- One piece is wanted for both the left and the right side of an indoor wall box, 660 × 914 at its face: 4,000 a year.
- Datum: depth from the open face, distance in from the box's outer side, height from mid-height, in mm.
- Trim: needs a land 20 wide at the open face.
- Back sheet: rear face at depth 160, edge 3.5 mm in from the side. It has seven 4.2 mm holes 12.5 mm in, pitch 139.7 about mid-height.
- Dished wall seats stand 4 behind the back sheet and come within 27 of the side. Nothing else may touch the wall; rivet heads are 1.4 high.
- End walls: flanges 1.5 mm in from the side, with 4.2 mm holes at heights ±446, depths 33, 80 and 127.
- Conduits: 1 or 2 in (holes 34.9 or 62.7) at heights ±382, depth 88. Unused entries hold 44 N and open with hand tools.

A channel does the whole job: its web is the side of the box, its front flange the land for the trim, and its rear flange the seam with the back.

The rear flange laps behind the back sheet. With its rivet heads it stands 1.5 + 1.4 = 2.9 mm out, inside the 4 mm that the wall seats give. It is 22 mm wide, which leaves 5 mm to the dished seats and 7.4 mm of metal beyond the rivet holes.

Rivet holes and knockouts are symmetric about mid-height, so the same piece turned end for end fits the other side. It is 911 mm long, 1.5 mm short of the box at each end.

Each conduit place has a 1 in knockout inside a 2 in one. The small slug hangs on two ties and tips out about them; the large rim has three. The ring between is pressed in by 0.5 mm.

The blank is 1.5 mm DC01, laser cut with its knockouts slit, pressed to shape and powder coated with earth contacts masked.

The part in CadQuery (millimetres):

```python
"""Side wall, lying on its outer face: x is the height from mid-height, y the depth from the open face, z the distance in from the side."""

from math import cos, degrees, radians, sin
import cadquery as cq

SIDES = (-1, 1)
SHEET = 1.5  # every bend has an inside radius of one thickness
BOX_W, BOX_HIGH, BOX_DEEP = 660, 914, 160
FLANGE = 20
REAR_FLANGE = 22
RIVET_HOLE = 4.2
RIVET_EDGE, SEAM_RIVET_X = 11, 317.5
SEAM_RIVETS = [(s * SEAM_RIVET_X, 139.7 * k) for s in SIDES for k in range(-3, 4)]
CORNER_RIVETS_Y = (33, 80, 127)
CONDUIT = {0.5: 22.2, 0.75: 28.2, 1: 34.9, 1.5: 50.4, 2: 62.7, 2.5: 75.4, 3: 91.3, 3.5: 104.8}  # knockouts by trade size, NEMA 250
KNOCKOUT_STEP, KNOCKOUT_SLIT, KNOCKOUT_PIERCE = 0.5, 0.15, 1.2  # the rims are slit by laser, each cut from a start hole, not lanced
TIES = {0.5: (2, 2.5), 0.75: (2, 3.5), 1: (2, 4.5), 1.5: (3, 1.5), 2: (3, 2), 2.5: (3, 2.5), 3: (3, 3), 3.5: (3, 3.5)}
SIDE_SIZES = (2, 1)
SIDE_KNOCKOUTS = [(s * 382, 88) for s in SIDES]


def rim_cuts(sizes):
    """Radius, first angle and sweep of each cut from tie to tie. A ring on two ties has them square to those of its slug."""
    cuts = []
    for k, size in enumerate(sizes):
        (count, wide), r = TIES[size], (CONDUIT[size] - KNOCKOUT_SLIT) / 2
        first, tie = 90 * k if count == 2 else 90, degrees(wide / r)
        cuts += [(r, first + 360 * n / count + tie / 2, 360 / count - tie) for n in range(count)]
    return cuts


def polar(r, angle):
    return r * cos(radians(angle)), r * sin(radians(angle))


def knockout_slit(r, start, sweep):
    """Cutter of one slit, with its start hole."""
    inner, outer = r - KNOCKOUT_SLIT / 2, r + KNOCKOUT_SLIT / 2
    depth = SHEET + KNOCKOUT_STEP
    pierce = (
        cq.Workplane("XY")
        .moveTo(*polar(r, degrees(KNOCKOUT_PIERCE / 2 / r)))
        .circle(KNOCKOUT_PIERCE / 2)
        .extrude(depth)
    )
    return (
        cq.Workplane("XY")
        .moveTo(inner, 0)
        .lineTo(outer, 0)
        .threePointArc(polar(outer, sweep / 2), polar(outer, sweep))
        .lineTo(*polar(inner, sweep))
        .threePointArc(polar(inner, sweep / 2), (inner, 0))
        .close()
        .extrude(depth)
        .union(pierce)
        .rotate((0, 0, 0), (0, 0, 1), start)
    )


deep = BOX_DEEP + SHEET  # its rear flange laps behind the back
wall = (
    cq.Workplane("YZ")
    .polyline([
        (0, FLANGE), (0, 0), (deep, 0), (deep, REAR_FLANGE),
        (deep - SHEET, REAR_FLANGE), (deep - SHEET, SHEET), (SHEET, SHEET), (SHEET, FLANGE),
    ])
    .close()
    .extrude(BOX_HIGH / 2 - SHEET, both=True)
)
wall = wall.edges("|X").edges(">>Z[1]").fillet(SHEET)
wall = wall.edges("|X").edges("<Z").fillet(2 * SHEET)

corner_holes = (
    cq.Workplane("XY")
    .pushPoints([(e * (BOX_HIGH / 2 - RIVET_EDGE), y) for y in CORNER_RIVETS_Y for e in SIDES])
    .circle(RIVET_HOLE / 2)
    .extrude(SHEET)
)
seam_holes = (
    cq.Workplane("XZ", origin=(0, deep, 0))
    .pushPoints([(y, BOX_W / 2 - x) for x, y in SEAM_RIVETS if x > 0])
    .circle(RIVET_HOLE / 2)
    .extrude(SHEET)
)
wall = wall.cut(corner_holes).cut(seam_holes)

# Concentric knockouts: the outer ring is pressed into the box, and each rim is slit
ring_r, slug_r = [(CONDUIT[size] - KNOCKOUT_SLIT) / 2 for size in SIDE_SIZES]
rings = (
    cq.Workplane("XY")
    .pushPoints(SIDE_KNOCKOUTS)
    .circle(ring_r)
    .circle(slug_r)
    .extrude(KNOCKOUT_STEP)
)
wall = wall.union(rings.translate((0, 0, SHEET))).cut(rings)

for r, start, sweep in rim_cuts(SIDE_SIZES):
    cutter = knockout_slit(r, start, sweep)
    for x, y in SIDE_KNOCKOUTS:
        wall = wall.cut(cutter.translate((x, y, 0)))

result = wall
```
